Each of three gears in a reducer takes the drive from a central 13-tooth pinion to a crank 53 mm away, at a ratio of 29 to 13. The pinion has module 2.5, 25° pressure angle, a profile shift of +0.3 and teeth from 3 mm ahead of the output face to 16 mm behind it. The crank has a JIS D 2001 spline, 20 x 14 x 1.25, with circlips at 6.3 to 7.5 and 15 to 16.2 mm behind that face. A link closes the space at 2.5 mm, and the pocket round the crank is 88 mm wide. A tooth carries 1.8 kN in shock, at up to 1,800 rpm in grease. Play on the spline reaches the output divided by 40, where the whole joint is allowed 1 arcmin, and the teeth must be timed to the crank. Yearly need: 9,000.

The ratio fixes 29 teeth. With the pinion's shift, a shift of -0.1 suits the 53 mm centre distance, where unshifted gears would need 52.5. The tip diameter is 77 mm, which leaves 5.5 mm to the pocket wall.

Teeth and spline both need a hard surface, so the gear is 16MnCr5: turned from bar, broached, hobbed and carburised. Hobbing on a splined arbor ties the teeth to the spline. A 1 mm dimple shows which way the gear goes on the crank.

The circlips leave only 7.5 mm for the hub. A 40 mm recess, 3 mm deep, houses the front circlip and lets the teeth be 10.5 mm wide.

The spline has 0.01 mm of play, worth 0.1 arcmin at the output. Hardening moves it by more than that, so gears are gauged afterwards and paired with cranks.

CAD program (CadQuery, mm):

```python
"""Spur gear."""

import cadquery as cq
from math import acos, cos, degrees, pi, radians, sin, tan


class Teeth:
    def __init__(self, count, module, angle, shift, backlash, tip_d, dedendum=1.25):
        self.count = count
        self.module = module
        self.angle = angle
        self.shift = shift
        self.backlash = backlash
        self.tip_d = tip_d
        self.dedendum = dedendum

    @property
    def root_d(self):
        return self.module * (self.count + 2 * (self.shift - self.dedendum))


GEAR = Teeth(29, 2.5, 25, -0.1, 0.05, 77)
CRANK_SPLINE = Teeth(14, 1.25, 20, 0.8, 0, 19.75, dedendum=1)  # involute spline JIS D 2001, 20 x 14 x 1.25
GEAR_PLAY = 0.01  # on its spline: gears and cranks are gauged after hardening, and paired
GEAR_CHORDS = 10  # to a flank of the gear's spline; they keep within 0.001 of the involute
SPLINE_PITCH = 360 / CRANK_SPLINE.count
GEAR_Z, GEAR_BACK_Z = 4.5, 15
GEAR_ROOT_FILLET = 0.6
GEAR_RECESS_D, GEAR_SEAT_Z, GEAR_RECESS_FILLET = 40, 7.5, 0.8
DIMPLE_D, DIMPLE_DEPTH, GEAR_DIMPLE_R = 1, 0.2, 13.5  # a gear is in time when its dimple stands by that of its crank


def polar(r, angle):
    return r * cos(radians(angle)), r * sin(radians(angle))


GEAR_DIMPLE_AT = polar(GEAR_DIMPLE_R, 180 - SPLINE_PITCH / 2)


def drilled(d, z0, z1, at):
    """The room of a hole from z0 up to z1, with a 118 degree point."""
    return (
        cq.Workplane("XZ", origin=(*at, 0))
        .polyline([(0, z0), (d / 2, z0), (d / 2, z1), (0, z1 + 0.3 * d)])
        .close()
        .revolve(360, (0, 0), (0, 1))
    )


def flank(teeth, d0, d1, play=0, steps=4):
    """(radius, angle from the tooth's middle) along an involute flank."""
    pitch_d, alpha = teeth.module * teeth.count, radians(teeth.angle)
    base_d = pitch_d * cos(alpha)
    thick = teeth.module * (pi / 2 + 2 * teeth.shift * tan(alpha)) - teeth.backlash + play
    d0 = max(d0, base_d)
    points = []
    for d in (d0 + (d1 - d0) * k / steps for k in range(steps + 1)):
        roll = acos(base_d / d)
        points.append((d / 2, degrees(thick / pitch_d + tan(alpha) - alpha - tan(roll) + roll)))
    return points


def tooth_gap(teeth, z0, z1, root_fillet=0):
    """The room of one gap of a wheel, on +x."""
    half = 180 / teeth.count
    side = flank(teeth, teeth.root_d + 2 * root_fillet, teeth.tip_d + 0.4)
    right = [polar(r, a - half) for r, a in side]
    left = [polar(r, half - a) for r, a in side]
    return (
        cq.Workplane("XY", origin=(0, 0, z0))
        .spline(right)
        .lineTo(teeth.tip_d / 2 + 1, 0)
        .lineTo(*left[-1])
        .spline(left[::-1])
        .threePointArc((teeth.root_d / 2, 0), right[0])
        .wire()
        .extrude(z1 - z0)
    )


def spline_bore(teeth, play, chords=4):
    """Corners of the broached bore that takes a spline. A key lies on +x."""
    side = flank(teeth, teeth.root_d + 0.5, teeth.tip_d + 0.4, play, chords)
    tooth = [(r, -a) for r, a in side] + side[::-1]
    return [polar(r, a + (k + 0.5) * 360 / teeth.count) for k in range(teeth.count) for r, a in tooth]


base = cq.Workplane("XY", origin=(0, 0, GEAR_Z))

recess = (
    base.circle(GEAR_RECESS_D / 2)
    .extrude(GEAR_SEAT_Z - GEAR_Z, combine=False)
    .faces(">Z")
    .edges()
    .fillet(GEAR_RECESS_FILLET)
)
bore = (
    cq.Workplane("XY", origin=(0, 0, GEAR_Z))
    .polyline(spline_bore(CRANK_SPLINE, GEAR_PLAY, GEAR_CHORDS))
    .close()
    .extrude(GEAR_BACK_Z - GEAR_Z)
)
gap = tooth_gap(GEAR, GEAR_Z, GEAR_BACK_Z, GEAR_ROOT_FILLET).val()

gear = (
    cq.Workplane("XY", origin=(0, 0, GEAR_Z))
    .circle(GEAR.tip_d / 2)
    .extrude(GEAR_BACK_Z - GEAR_Z)
    .cut(recess)
    .cut(bore)
    .copyWorkplane(cq.Workplane("XY"))
    .polarArray(0, 180, 360, GEAR.count)  # one of the gaps on -x
    .cutEach(lambda loc: gap.moved(loc))
    .cut(drilled(DIMPLE_D, GEAR_SEAT_Z, GEAR_SEAT_Z + DIMPLE_DEPTH, GEAR_DIMPLE_AT))
)

result = gear
```
